This is the base of a bench instrument's chassis: it carries the electronics and joins two side walls. 300 a year, indoors. All in mm; x from mid-width, y to the rear, z up from the bench.
- Underside z 74 on two plinth rails: M5 at x ±190, ±260, y -150, 200; 52 kg stands on them.
- Walls: inner faces x ±298, y -208 to 266.
- M4 screws from above: power units x ±75, ±155, y -187, 27; guard x 40, 160, y 50, 250; relay (0,-90); earths (0,0), (0,-35).
- Pressed standoffs, 4.2: x -254, -202, -86, y 96, 204; x -34, 234, y 76, 224; (-34,105), (120,148).
- Front cover: 4.2 screws, x ±230, z 97, set 1.5 sideways.
- Rear panel: M4, x 0, ±250, z 98.
- Fan air enters between the power units, x ±57.

The pan has to be a floor, a tie between the walls and a mounting face at front and rear, so one bent sheet does all three. It is steel DC01, 2 mm, laser-cut and bent, then welded to the walls and powder-coated. The coating insulates, so the two earth places are masked before it goes on: bare steel 12 across on the upper face, and clean threads in their nuts. Otherwise the earth lugs would sit on paint. Bare DC01 rusts, so the rim left round each lug is lacquered once its screw is tight.

Two upturned flanges, 36 high, stiffen the long edges and take the cover and panel screws at z 97 and 98. Both bends have an inside radius of 2.

The M4 places are 5.4 holes for self-clinching nuts. Everything can then be screwed down from above, with no one holding a nut below. The guard's holes come nearest to a bend, 14 from the rear flange's inner face.

The front cover's holes are slots of 7.5 x 4.5, which let it shift sideways. Air enters through 22 slots of 44 x 5 ahead of the relay, about 4,700 mm² in all. They span x ±47.5, so the power units don't cover them.

The model, in CadQuery:

```python
"""Pan."""

import cadquery as cq

T = 2
INNER = 298
PAN_Z = 74
PAN_TOP = 110
PAN_FRONT = -208
PAN_REAR = 266
RAIL_X = 225
SUPPLY, CHARGER, CONTROL, PULSE, UNIT = (-115, -80), (115, -80), (-170, 150), (100, 150), (115, 200)
CONTROL_SIZE = (180, 120)
PULSE_SIZE = (280, 160)
RELAY = (0, -90)
AIR_INLET = (0, -148)
CLINCH = 5.4
SIDES = (-1, 1)


def grid(dx, dy, about=(0, 0)):
    return sorted({(about[0] + i * dx, about[1] + j * dy) for i in SIDES for j in SIDES})


RAIL_HOLES = grid(35, 175, (0, 25))
FRONT_HOLES = grid(230, 84, (0, 181))
REAR_HOLES = [(x, z) for x in (-250, 0, 250) for z in (98, 592)]
UNIT_HOLES, GUARD_HOLES = [p for unit in (SUPPLY, CHARGER) for p in grid(40, UNIT[1] / 2 + 7, unit)], grid(60, PULSE_SIZE[1] / 2 + 20, PULSE)
BOARD_HOLES = {size: grid(size[0] / 2 - 6, size[1] / 2 - 6) + more for size, more in ((CONTROL_SIZE, grid(0, 54, (-32, 0))), (PULSE_SIZE, [(-134, -45), (20, -2)]))}
STANDOFFS = [(x + u, y + v) for (x, y), size in ((CONTROL, CONTROL_SIZE), (PULSE, PULSE_SIZE)) for u, v in BOARD_HOLES[size]]
PAN_EARTHS = [(0, 0), (0, -35)]  # masked from the powder coat: bare steel 12 across on top, clean threads in the nuts
PAN_NUTS = UNIT_HOLES + GUARD_HOLES + PAN_EARTHS + [RELAY]


def rail_screws():
    return [(s * RAIL_X + x, y) for s in SIDES for x, y in RAIL_HOLES]


def block(inset, r):
    """The pan's outline drawn in by inset, with its two lower edges rounded."""
    return (
        cq.Workplane("XY", origin=(0, (PAN_FRONT + PAN_REAR) / 2, PAN_Z + inset))
        .rect(2 * INNER, PAN_REAR - PAN_FRONT - 2 * inset)
        .extrude(PAN_TOP - PAN_Z - inset)
        .edges("|X and <Z")
        .fillet(r)
    )


pan = block(0, 2 * T).cut(block(T, T))

for places, d in ((rail_screws(), 5.5), (PAN_NUTS, CLINCH), (STANDOFFS, 4.2)):
    pan = pan.cut(cq.Workplane("XY", origin=(0, 0, PAN_Z)).pushPoints(places).circle(d / 2).extrude(T))

front_slots = cq.Workplane("XZ", origin=(0, PAN_FRONT, 0)).pushPoints(FRONT_HOLES).slot2D(4.5 + 3, 4.5).extrude(-T)
rear_holes = cq.Workplane("XZ", origin=(0, PAN_REAR, 0)).pushPoints(REAR_HOLES).circle(CLINCH / 2).extrude(T)

# the rear fan draws this air up between supply and charger
grille = cq.Workplane("XY", origin=(*AIR_INLET, PAN_Z)).rarray(9, 48, 11, 2).slot2D(44, 5, 90).extrude(T)

result = pan.cut(front_slots).cut(rear_holes).cut(grille)
```
